At the end of a multirotor's arm, this body carries the motor and shelters its controller from rain. Datum: rotor axis, x outward; arm tube's axis, z = 0.

- Tube: 35 mm, ending at x = -53. A cap above takes M3 screws at x = -86.5 and -77.5, y = ±26. A 3 mm pin enters from below at x = -80.
- Motor: 48 mm foot at z = 4; four M4 screws on radius 17, at 45°; bore 24.02. Its bearing spring sits at z = 5.5. The shaft's end, 15.4 mm wide, turns inside it.
- Three 3 mm phase leads rise at x = 30, 6.5 apart.
- Controller: 78 mm board on an 87.6 mm cover, sealing at z = -17.7; M3 screws on radius 39.5, at 45°.
- Supply leads leave the tube at z = -9.
- Lamp below: M3 at x = -59, y = ±14; lead at x = -48.5, y = 3.
- Load: 137 N up, 5.2 N m. 600 yearly.

Motor seat, tube bed and sealing face must stay true to one another, so I mill them in one piece of 6061.

The body is a 91 mm round with an 82 mm room inside, leaving a 4.5 mm wall. Four 8 mm ribs grow inward to give the cover screws blind threads, so no cover screw opens a path for water. A 2.5 mm deck separates controller and motor. On it a short spigot centres the motor's bore and seats the bearing spring. The phase leads pass through a slot of 20 by 6.4 mm.

A 42 mm neck holds the tube in a half bore 44 mm long. Its ears are 60 mm wide for the cap's screws, and the split face stops 0.3 mm below the tube's axis so that the clamp can close. At the tube's end the thrust makes 137 x 0.053 = 7.3 N m, which is light work for the neck. A 22 by 12 mm passage takes the supply leads into the room.

CAD program (CadQuery, mm):

```python
"""Pod housing."""

import math
import cadquery as cq

SPLIT = 0.3  # each half of a clamp stops this short of the tube's centre
TUBE_D = 35
DOWEL_D = 3
POD_D, POD_BOTTOM, DECK_D, DECK_Z, DECK_T = 91, -21, 88, 4, 2.5
NECK_W, NECK_END, NECK_BLEND, NECK_CHAMFER, POD_TUBE_END = 42, -97, 30, 3, -53
POD_EAR, POD_EAR_W, POD_EAR_DEPTH, POD_EAR_BLEND = (-92, -72), 60, 13, 3.1
POD_SCREWS = [(x, y) for x in (-86.5, -77.5) for y in (-26, 26)]
POD_DOWEL_X = -80
FLANK_GROOVE_X, FLANK_GROOVE_Z, FLANK_GROOVE_W, FLANK_GROOVE_DEPTH, FLANK_SAW_D = (-62, -57), -12, 3, 1.2, 20
ROOM_D, SEAT_D, SEAT_Z, RIB_W = 82, 88, -17.7, 8  # the controller's room
PASSAGE_W, PASSAGE_H, PASSAGE_Z, PASSAGE_END = 22, 12, -9, -38.5
PHASE_SLOT_X, PHASE_SLOT_L, PHASE_SLOT_W = 30, 20, 6.4
COVER_SCREW_R = 39.5
LAMP_X, LAMP_SCREW_Y, LAMP_LEAD, LAMP_BUSH_D = -59, 14, (-48.5, 3), 6
BEARING_D = 24
SPIGOT_Z = 5.5
OUTER_LAND_D = 21
CARRIER_SCREW_R = 17
PITCH = {2.5: 0.45, 3: 0.5, 4: 0.7, 5: 0.8}


def ring(radius, count, start=0):
    return [(radius * math.cos(a), radius * math.sin(a)) for a in (math.radians(start + 360 * k / count) for k in range(count))]


def middle(span):
    return sum(span) / 2


def bores(points, z, d, depth):
    """Round cutters from height z; a negative depth goes down."""
    return cq.Workplane("XY", origin=(0, 0, z)).pushPoints(points).circle(d / 2).extrude(depth)


def taps(points, z, d, depth):
    """Cutters for blind threads. A blind thread's core hole goes three pitches deeper."""
    core_depth = depth + math.copysign(3 * PITCH[d], depth)
    return bores(points, z, d, depth).union(bores(points, z, d - PITCH[d], core_depth))


COVER_SCREWS = ring(COVER_SCREW_R, 4, 45)
CARRIER_SCREWS = ring(CARRIER_SCREW_R, 4, 45)
FLANK_SAW_Y = NECK_W / 2 - FLANK_GROOVE_DEPTH + FLANK_SAW_D / 2


def pod_room():
    """The controller's room, with four ribs for the screws."""
    height = DECK_Z - DECK_T - SEAT_Z
    ribs = (
        cq.Workplane("XY", origin=(0, 0, SEAT_Z))
        .polarArray(COVER_SCREW_R, 45, 360, 4)
        .circle(RIB_W / 2)
        .extrude(height)
    )
    return (
        cq.Workplane("XY", origin=(0, 0, SEAT_Z))
        .circle(ROOM_D / 2)
        .extrude(height)
        .cut(ribs)
        .edges("|Z")
        .filter(lambda e: abs(e.Center().y) > 1)
        .fillet(3.1)
    )


def eared_neck(z, end):
    """The clamp's neck with its two ears."""
    height = -SPLIT - z
    ears = (
        cq.Workplane("XY", origin=(middle(POD_EAR), 0, z))
        .rect(POD_EAR[1] - POD_EAR[0], POD_EAR_W)
        .extrude(height)
        .edges("|Z")
        .fillet(3)
    )
    return (
        cq.Workplane("XY", origin=(middle((NECK_END, end)), 0, z))
        .rect(end - NECK_END, NECK_W)
        .extrude(height)
        .union(ears)
        .edges("|Z")
        .filter(lambda e: abs(abs(e.Center().y) - NECK_W / 2) < 0.01
                and POD_EAR[0] - 1 < e.Center().x < POD_EAR[1] + 1)
        .fillet(POD_EAR_BLEND)
    )


# body and neck
neck = (
    cq.Workplane("XY", origin=(NECK_END / 2, 0, POD_BOTTOM))
    .rect(-NECK_END, NECK_W)
    .extrude(-SPLIT - POD_BOTTOM)
)
pod = (
    cq.Workplane("XY", origin=(0, 0, POD_BOTTOM))
    .circle(POD_D / 2)
    .extrude(-SPLIT - POD_BOTTOM)
    .union(neck)
    .edges("|Z")
    .filter(lambda e: NECK_END + 1 < e.Center().x < 0)
    .fillet(NECK_BLEND)
    .faces("<Z")
    .edges("not <X")
    .chamfer(NECK_CHAMFER)
)
pod = pod.union(eared_neck(-POD_EAR_DEPTH, POD_EAR[1] + 3.5))

# deck and spigot
deck = (
    cq.Workplane("XZ")
    .polyline([
        (0, -SPLIT),
        (POD_D / 2 - 0.3, -SPLIT),
        (POD_D / 2 - 0.3, DECK_Z - 1.2),
        (DECK_D / 2, DECK_Z),
        (BEARING_D / 2 - 0.02, DECK_Z),
        (BEARING_D / 2 - 0.02, SPIGOT_Z),
        (0, SPIGOT_Z),
    ])
    .close()
    .revolve(360, (0, 0), (0, 1))
)
pod = pod.union(deck)

# cover seat and the controller's room
seat = (
    cq.Workplane("XY")
    .box(2 * POD_D, 2 * POD_D, 5, centered=(False, True, False))
    .translate((-SEAT_D / 2 - 0.5, 0, SEAT_Z - 5))
)
pod = pod.cut(seat).cut(pod_room())

# openings in the deck
pod = pod.cut(cq.Workplane("XY").circle(OUTER_LAND_D / 2).extrude(10))
pod = pod.cut(
    cq.Workplane("XY")
    .center(PHASE_SLOT_X, 0)
    .slot2D(PHASE_SLOT_L, PHASE_SLOT_W, 90)
    .extrude(10)
)

# tube and passage
pod = pod.cut(
    cq.Workplane("YZ", origin=(NECK_END, 0, 0))
    .circle(TUBE_D / 2)
    .extrude(POD_TUBE_END - NECK_END)
)
pod = pod.cut(
    cq.Workplane("YZ", origin=(POD_TUBE_END, 0, PASSAGE_Z))
    .slot2D(PASSAGE_W, PASSAGE_H)
    .extrude(PASSAGE_END - POD_TUBE_END)
)

# flank grooves
pod = pod.cut(
    cq.Workplane("XY", origin=(0, 0, FLANK_GROOVE_Z))
    .pushPoints([(middle(FLANK_GROOVE_X), side * FLANK_SAW_Y) for side in (-1, 1)])
    .slot2D(FLANK_GROOVE_X[1] - FLANK_GROOVE_X[0] + FLANK_SAW_D, FLANK_SAW_D)
    .extrude(FLANK_GROOVE_W)
)

# holes
pod = (
    pod.cut(taps(POD_SCREWS, -SPLIT, 3, -9))
    .cut(bores(CARRIER_SCREWS, DECK_Z, 4.5, -DECK_T))
    .cut(taps(COVER_SCREWS, SEAT_Z, 3, 8))
    .cut(taps([(LAMP_X, -LAMP_SCREW_Y), (LAMP_X, LAMP_SCREW_Y)], POD_BOTTOM, 3, 5))
    .cut(bores([LAMP_LEAD], POD_BOTTOM, LAMP_BUSH_D, 8))
    .cut(bores([(POD_DOWEL_X, 0)], POD_BOTTOM, DOWEL_D, 5))
)

result = pod
```
